Requirements for the spring terminal that grips one pin of a household plug in a 10 A, 250 V socket. Heights run from the middle of its foot's thickness, on the pin's axis.

- Grips round pins of 4.8 mm, and of 4 mm with at least 2 N of hold. Pins may stand 0.35 mm off the axis; they end at 8.5.
- The 4 mm pins are sleeved down to 17.5, so it must grip below that.
- A dry pin must not jam on entry, at a friction of up to 0.7.
- Stands on a floor at −0.35, in a cell 12.2 mm in y and from x = −3.7 to 10. From 15.7 up, its mouth stands in a window 5.4 mm in x and 9.6 in y, centred on the axis. Nothing may rise above 18.2 at rest, or above 18.8 with a pin in.
- Joins a 1.0 mm² stranded copper conductor that comes from below at x = 7.1, y = 3.5, over 4 mm from −9.5 up. It is dropped in from above through a 4.1 x 9.2 mm hole before the wire is joined.
- Two per socket: 200,000 a year.

Phosphor bronze, 0.7 mm thick and tin-plated, serves as both spring and conductor. A progressive die cuts and bends it in one piece.

Two leaves rise from the foot and lean in to a 2 mm throat at 15.8, below the sleeves and well up the pin. A 4.8 mm pin spreads each by 1.4 mm. With foot and leaf bending together, that gives about 12 N and 12 × 15.8 / 0.572 = 330 MPa at the root, or about 415 with the pin off axis. The leaves taper from 7 to 4.6 mm, which spreads the stress and lets them into the window. A 4 mm pin gets about 8.6 N a leaf, so it holds by over 3 N even at a friction of 0.2.

The mouths flare at 30 degrees. At 45, dry tin would take well over twice the push.

The tail keeps the full 7 mm: 4.9 mm², or 2 A/mm² at 10 A. It ends in a hook that passes the hole open and is then rolled round the conductor as a closed crimp.

The model, in OpenSCAD:

```openscad
// Contact.

$fn = 96;

wall = 1.5;
wire_d = 1.05;  // a crimp closes the 1.0 mm2 of loose strands to 0.87
crimp_l = 4;

// strip and inner bend radii; the contact's neck is bent along the grain
sheet = 0.7;
contact_r = 1.4;
neck_r = 2.1;

leaf_w = 7;
tip_w = 4.6;
taper_from = 5;
taper_to = 15.5;

fork_y = 5.3;
fork_rise = 4;
leaf_rise = 15.8;
throat_gap = 2;
flare_l = 2.5;
flare_angle = 30;

contact_tail_w = 7;  // the contacts' tails carry the load
contact_reach = 6.2;
contact_drop = 9.5;
cell_l = 12.2;

// The point that lies a length further on, at an angle from upright.
function step(point, length, angle) = point + length * [sin(angle), cos(angle)];

function reversed(points) = [for (i = [len(points) - 1 : -1 : 0]) points[i]];

function symmetric(half) = concat([for (p = reversed(half)) [-p.x, p.y]], half);

// Where a mid-line's corner lies, for two strips that lean together, leave a gap and flare again.
function corner_y(gap, lean, flare, radius) =
    (gap + sheet) / 2
    - (radius + sheet / 2) * (tan((lean + flare) / 2) * sin(lean) + cos(lean) - 1);

leaf_lean = atan((fork_y - (throat_gap + sheet) / 2) / (leaf_rise - fork_rise));
throat = [corner_y(throat_gap, leaf_lean, flare_angle, contact_r), leaf_rise];
contact_line = symmetric([
    [fork_y, 0],
    [fork_y, fork_rise],
    throat,
    step(throat, flare_l, flare_angle)
]);

function unit(v) = v / norm(v);

function left(way) = [-way.y, way.x];

// The arc round a corner between the ways a and b, at a distance to the left of the mid-line.
function bend(corner, a, b, side, radius) =
    let (
        turn = atan2(cross(a, b), a * b),
        bend_r = (radius + sheet / 2) * sign(turn),  // positive to the left
        centre = corner + (left(a) + left(b)) * (bend_r / (1 + a * b)),
        steps = ceil($fn * abs(turn) / 360)
    )
    [for (i = [0 : steps])
        let (t = turn * i / steps)
        centre + (left(a) * cos(t) - a * sin(t)) * (side - bend_r)];

// One side of a strip, at a distance to the left of its mid-line.
function strip_side(line, side, radius) =
    let (
        last = len(line) - 1,
        ways = [for (i = [0 : last - 1]) unit(line[i + 1] - line[i])]
    )
    [
        line[0] + left(ways[0]) * side,
        for (i = [1 : last - 1]) each bend(line[i], ways[i - 1], ways[i], side, radius),
        line[last] + left(ways[last - 1]) * side
    ];

// A strip along a mid-line, drawn up its left side and back down the other.
module bent_strip(line, width, radius) {
    linear_extrude(height = width, center = true)
        polygon(concat(
            strip_side(line, sheet / 2, radius),
            reversed(strip_side(line, -sheet / 2, radius))
        ));
}

module bare_tail(tail_w, reach, drop, radius) {
    rotate([90, 0, 0])
        bent_strip([[-wall, 0], [reach, 0], [reach, -drop]], tail_w, radius);
}

// It ends in a hook, which the crimp rolls round the conductor until its tip is pressed home on the tail.
module tail(tail_w, reach, drop, radius) {
    axis_x = (sheet + wire_d) / 2;

    bare_tail(tail_w, reach, drop, radius);
    translate([reach + axis_x, tail_w / 2, crimp_l / 2 - drop])
        rotate_extrude()  // the shut seam is not drawn
            translate([axis_x, 0])
                square([sheet, crimp_l], center = true);
}

// the leaves taper, which spreads their stress
module taper() {
    rotate([90, 0, 0])
        linear_extrude(height = 2 * cell_l, center = true)
            polygon(symmetric([
                [leaf_w / 2, -sheet],
                [leaf_w / 2, taper_from],
                [tip_w / 2, taper_to],
                [tip_w / 2, 2 * leaf_rise]
            ]));
}

module contact() {
    intersection() {
        rotate([90, 0, 90])
            bent_strip(contact_line, leaf_w, contact_r);
        taper();
    }
    tail(contact_tail_w, contact_reach, contact_drop, neck_r);
}

contact();
```
